- The owner turns this to set a robotic mower's cutting height, 80° each way from the middle, often with wet hands.
- Datum: the shaft's axis, and the shoulder on which the knob sits.
- Shaft end: a hexagon 14 across flats, 7.2 high, with its front corner cut off. The shaft is hollow, with a 3.9 hole through its end, reachable from below until the console is fitted. Round the hole lies an O-ring, 3.5 x 1, in a seat 5.9 across and 0.78 deep; the knob must cover the seat and press the ring.
- Dial round it: floor 0.3 below the shoulder; a ring of 35.6 inner radius rises 1.8 above the shoulder. Nine marks, 20° apart, at 38.4 radius. Two screw heads on the floor, 5.5 across, at 14.5 radius to front and rear, rise 2.1 above the shoulder.
- Torque up to about 0.5 N m.
- Keep it under 25 high, so that it stays below the machine's top.
- Full sun and rain for years.
- 20,000 a year.

Half a newton metre between two fingers at 32 mm radius is about 8 N each, which is easy if the fingers don't slip. So the knob has five lobes with valleys down to about 23 mm. It stands 18.2 high, and the lobes fall toward their tips.

ASA keeps its colour in the sun, and the knob is injection moulded as a hollow shell with 2.4 mm walls, but 1.9 under the dish in its top, 1.6 where the screw's hole ends below it, and up to 3.6 round the socket, and with thin ribs in the lobes. A round skirt of 70 mm fills the dial's ring with 0.6 mm to spare.

The socket copies the hexagon with its missing corner, so the knob goes on one way only and the raised pointer on the front lobe always agrees with the marks. A central boss takes a thread-forming screw from below through the hollow shaft. The top therefore has no hole to collect water.

CAD program (CadQuery, mm):

```python
"""Knob. The origin lies on the shaft's axis, level with the floor under the mower: the shoulder is at z = 196.8 (KNOB_Z), and the front is toward -y."""

import math
import cadquery as cq


def tan(degrees):
    return math.tan(math.radians(degrees))


def polar(r, degrees):
    return r * math.cos(math.radians(degrees)), r * math.sin(math.radians(degrees))


DRAFT = 1.0
SHARP = 50
RIB_FILLET = 0.8
PILOT = {2.9: 2.3, 3.5: 2.8, 4.2: 3.3}  # cored holes for thread-forming screws
BOSS = {2.9: 6.0, 3.5: 7.0, 4.2: 8.5}
SLIDE_DRAFT = 0.55
CRANK_D = 18
CRANK_TOP = 204
CRANK_HEX = 14
KNOB_Z, KNOB_TOP, KNOB_WALL, KNOB_SKIRT_R, KNOB_SKIRT_H, LOBES, LOBE_R, VALLEY_R, LOBE_FALL = 196.8, 215, 2.4, 35, 4, 5, 33, 21.5, 2.6


def mitre(before, here, after):
    """Where a corner goes when both its sides move one unit to their right."""
    a, b = ((q - p).normalized().cross(cq.Vector(0, 0, 1)) for p, q in ((before, here), (here, after)))
    return (a + b) * (1 / (1 + a.dot(b)))


def outline(corners, z=0, grow=0):
    """A closed wire through corners (x, y, radius), anticlockwise, moved outward by grow."""
    points, arcs = [cq.Vector(x, y, z) for x, y, _ in corners], []
    for k, (p, (_, _, r)) in enumerate(zip(points, corners)):
        before, after = points[k - 1], points[(k + 1) % len(points)]
        a, b = (before - p).normalized(), (after - p).normalized()
        p, half = p + mitre(before, p, after) * grow, a.getAngle(b) / 2
        r = max(r + math.copysign(1, b.cross(a).z) * grow, 0.3) if r else 0
        reach = r / math.tan(half)
        arcs.append((p + a * reach, p + (a + b).normalized() * (r / math.sin(half) - r), p + b * reach, r))
    edges = []
    for (start, middle, end, r), following in zip(arcs, arcs[1:] + arcs[:1]):
        if r:
            edges.append(cq.Edge.makeThreePointArc(start, middle, end))
        edges.append(cq.Edge.makeLine(end, following[0]))
    return cq.Wire.assembleEdges(edges)


def stepped(corners, *levels):
    """A solid over one outline, through levels (z, grow)."""
    return cq.Workplane(obj=cq.Solid.makeLoft([outline(corners, z, grow) for z, grow in levels], True))


def prism(corners, root, tip, grow=0, draft=DRAFT):
    """A drafted solid: the outline holds at the height root, and narrows toward tip."""
    return stepped(corners, (root, grow), (tip, grow - abs(tip - root) * tan(draft)))


def peg(d, root, tip):
    """A round boss or core pin, d across at its tip."""
    h = abs(tip - root)
    return cq.Workplane(obj=cq.Solid.makeCone(d / 2 + h * tan(DRAFT), d / 2, h, cq.Vector(0, 0, root), cq.Vector(0, 0, tip - root)))


def pilot(size, mouth, floor):
    """The cored hole of a thread-forming screw, with its lead-in."""
    way, r = math.copysign(1, floor - mouth), PILOT[size] / 2
    return lathe([(0, mouth - way * 0.2), (r + 0.6, mouth - way * 0.2), (r, mouth + way * 0.4), (r - abs(floor - mouth) * tan(SLIDE_DRAFT), floor), (0, floor)])


def rib(a, b, root, tip, t=1.6):
    """A drafted rib from a to b in plan, t thick at its tip."""
    a, b = cq.Vector(*a), cq.Vector(*b)
    n = (b - a).normalized().cross(cq.Vector(0, 0, t / 2))
    return stepped([(p.x, p.y, 0) for p in (a + n, b + n, b - n, a - n)], (root, abs(tip - root) * tan(0.6)), (tip, 0))


def lathe(profile):
    """The solid that a profile of (r, z) sweeps about z."""
    return cq.Workplane("XZ").polyline(profile).close().revolve(360, (0, 0, 0), (0, 1, 0))


def sharp_edges(part, where):
    """The edges at which two faces meet in a sharp inside corner."""
    solid, found = part.solids().val(), []
    for edge in filter(where, solid.Edges()):
        faces = edge.ancestors(solid, "Face").Faces()
        if len(faces) != 2:
            continue
        p = edge.positionAt(0.5)
        a, b = (face.normalAt(p) for face in faces)
        # only in an inside corner does a step along one wall's normal, into the other wall, meet material
        if math.degrees(a.getAngle(b)) > SHARP and solid.isInside(p + (a - b) * 0.01):
            found.append(edge)
    return found


def lies_at(*heights):
    """Picks the edges that lie level at one of these heights."""
    return lambda edge: any(all(abs(edge.positionAt(t).z - z) < 0.01 for t in (0, 0.4, 1)) for z in heights)


def roots(part, *heights):
    """The sharp inside corners where walls, ribs and bosses stand on the floors at these heights."""
    return sharp_edges(part, lies_at(*heights))


def knob_key():
    """A hexagon that lacks its front corner, so that the knob goes on one way only."""
    corners = [cq.Vector(*polar(CRANK_HEX / math.sqrt(3), 60 * k - 90)) for k in range(6)]
    front = [corners[0] + (corners[k] - corners[0]) * 0.2 for k in (-1, 1)]
    return [(p.x, p.y, 1) for p in front + corners[1:]]


def star(corner=3):
    """The knob's outline: one lobe points forward."""
    return [p for k in range(LOBES) for a in [360 * k / LOBES - 90] for p in ((*polar(LOBE_R, a - 13), corner), (*polar(LOBE_R, a + 13), corner), (*polar(VALLEY_R, a + 180 / LOBES), 8))]


def knob_crown(wall=0):
    """The lobes fall toward their tips."""
    top, tip = KNOB_TOP - wall, LOBE_R + 1
    return lathe([(0, KNOB_Z - 1), (tip, KNOB_Z - 1), (tip, top - LOBE_FALL * 1.3), (LOBE_R - 8, top), (0, top)])


w, r = KNOB_WALL, CRANK_D / 2
knob = (
    lathe([(0, KNOB_Z), (KNOB_SKIRT_R, KNOB_Z), (KNOB_SKIRT_R, KNOB_Z + KNOB_SKIRT_H - 1.5), (KNOB_SKIRT_R - 1.5, KNOB_Z + KNOB_SKIRT_H), (0, KNOB_Z + KNOB_SKIRT_H)])
    .union(stepped(star(), (KNOB_Z + 1, 0), (KNOB_TOP - 1.6, -0.7), (KNOB_TOP, -1.9)).intersect(knob_crown()))
    .cut(prism(star(4), KNOB_Z - 1, KNOB_TOP - w, -w + 0.1, 2).intersect(knob_crown(w)))
)
knob = knob.newObject(sharp_edges(knob, lambda e: e.Center().z > KNOB_Z + 2 * KNOB_SKIRT_H)).fillet(RIB_FILLET)
knob = knob.cut(peg(2 * (KNOB_SKIRT_R - w), KNOB_Z - 1, KNOB_Z + KNOB_SKIRT_H - w))
knob = knob.union(peg(CRANK_HEX + 6.6, KNOB_TOP - 1, KNOB_Z))
for a in range(-90, 270, 360 // LOBES):
    knob = knob.union(rib(polar(r + 0.5, a), polar(LOBE_R - 3, a), KNOB_TOP - 1, KNOB_Z + 6, 1.2).intersect(knob_crown(w / 2)))
knob = (
    knob.cut(prism(knob_key(), KNOB_Z - 1, KNOB_TOP - w, 0.11, 0.6))
    .union(peg(BOSS[3.5], KNOB_TOP - 1, CRANK_TOP))
)
knob = knob.newObject(roots(knob, KNOB_TOP - w, KNOB_Z + KNOB_SKIRT_H)).fillet(RIB_FILLET)
knob = knob.cut(pilot(3.5, CRANK_TOP, KNOB_TOP - w + 0.3))
# a shallow dish in the top, and a pointer on the front lobe
knob = (
    knob.cut(prism(star(), KNOB_TOP + 1, KNOB_TOP - 0.5, -6.5, 45))
    .union(prism([(0, -23, 0.5), (3.5, -15, 0.5), (-3.5, -15, 0.5)], KNOB_TOP - 1, KNOB_TOP, draft=10))
)

result = knob
```
